An aluminium electronics box on a track trolley needs a seal under its lid, to IP64. The box has a rebate round its opening: 226 x 94 mm outside with 9.5 mm corners, 220 x 88 mm inside with 6.5 mm corners, and 2 mm deep. The inner side is open to the room.

The lid is flat aluminium, 3 mm thick, and seats metal to metal on the box. From the box's middle, its four M4 screws sit at ±118 and ±31 mm, and two M10 bolts at ±134 mm on the long centre line. So nothing holds it down along the long sides. The lid comes off now and then for service, and the seal must stay with the box. It meets rain, dust and frost. 200 a year.

The lid is held only near its ends, so the seal must push back gently or the lid will bow away from it midway. That rules out solid rubber and points to soft closed-cell foam, which also takes up no water.

The foam is 3 mm thick in a rebate 2 mm deep. When the lid seats on metal, the foam is squeezed by a third whatever the screws' torque.

The shape is a single closed ring, 226 x 94 mm outside and 220 x 88 mm inside, 3 mm wide all round. Its corners follow the rebate, at 9.5 and 6.5 mm. With no joint there is no gap to leak. It is cut flat from sheet and glued into the rebate, so it stays there when the lid comes off.

CAD program (CadQuery, mm):

```python
"""Box gasket."""

import cadquery as cq

BOX_ROOM = (220, 88)
GASKET_T = 3
GASKET_W = 3


def oblong(length, width, radius):
    return cq.Sketch().rect(length, width).vertices().fillet(radius)


def plate(face, thickness):
    """A flat piece about z = 0."""
    return cq.Workplane("XY").placeSketch(face).extrude(thickness / 2, both=True)


def rebate(room, corner):
    return oblong(room[0] + 2 * GASKET_W, room[1] + 2 * GASKET_W, corner + GASKET_W)


BOX_CORNER = 6.5
room = BOX_ROOM
corner = BOX_CORNER

result = plate(rebate(room, corner), GASKET_T).cut(plate(oblong(*room, corner), GASKET_T))
```
